Four sealed lead-acid blocks of 54 kg stand side by side in a steel tray on a cart that jolts over floor joints, and something must lie between them and the tray's floor to cushion them and stop them sliding. Each block has a base of 560 × 125 mm, and the flat of the tray's floor, between its bend radii, measures 564 × 576 mm. Traces of acid and damp may reach it; 60 are needed each year.

The job calls for a soft, grippy and insulating layer that acid doesn't attack. EPDM sheet has these properties.

One mat, 558 × 500 mm, supports all four blocks. It is as wide as the four together and 2 mm shorter than a block, so it lies flat in the tray, 3 mm clear of the bend radius at each end. Its corners are rounded to 5 mm.

The load is low: 4 × 54 × 9.81 = 2.1 kN over 0.279 m², or 7.6 kPa. A 3 mm sheet therefore hardly sinks, and still evens out small ridges on the tray's floor.

The outline is laser cut, so 60 mats a year need no cutting die.

The part in FreeCAD (millimetres):

```python
"""Battery mat."""

import FreeCAD as App
import Part
from FreeCAD import Vector

BLOCK = (560, 125, 316)
BLOCKS = 4
MAT_T = 3


def across(size):
    return -size / 2, size / 2


xs = across(BLOCK[0] - 2)
ys = across(BLOCKS * BLOCK[1])
t = MAT_T
r = 5

plate = Part.makeBox(xs[1] - xs[0], ys[1] - ys[0], t, Vector(xs[0], ys[0], 0))
corners = [
    e for e in plate.Edges
    if e.BoundBox.ZLength > t / 2
]
result = plate.makeFillet(r, corners)
Part.show(result)
```
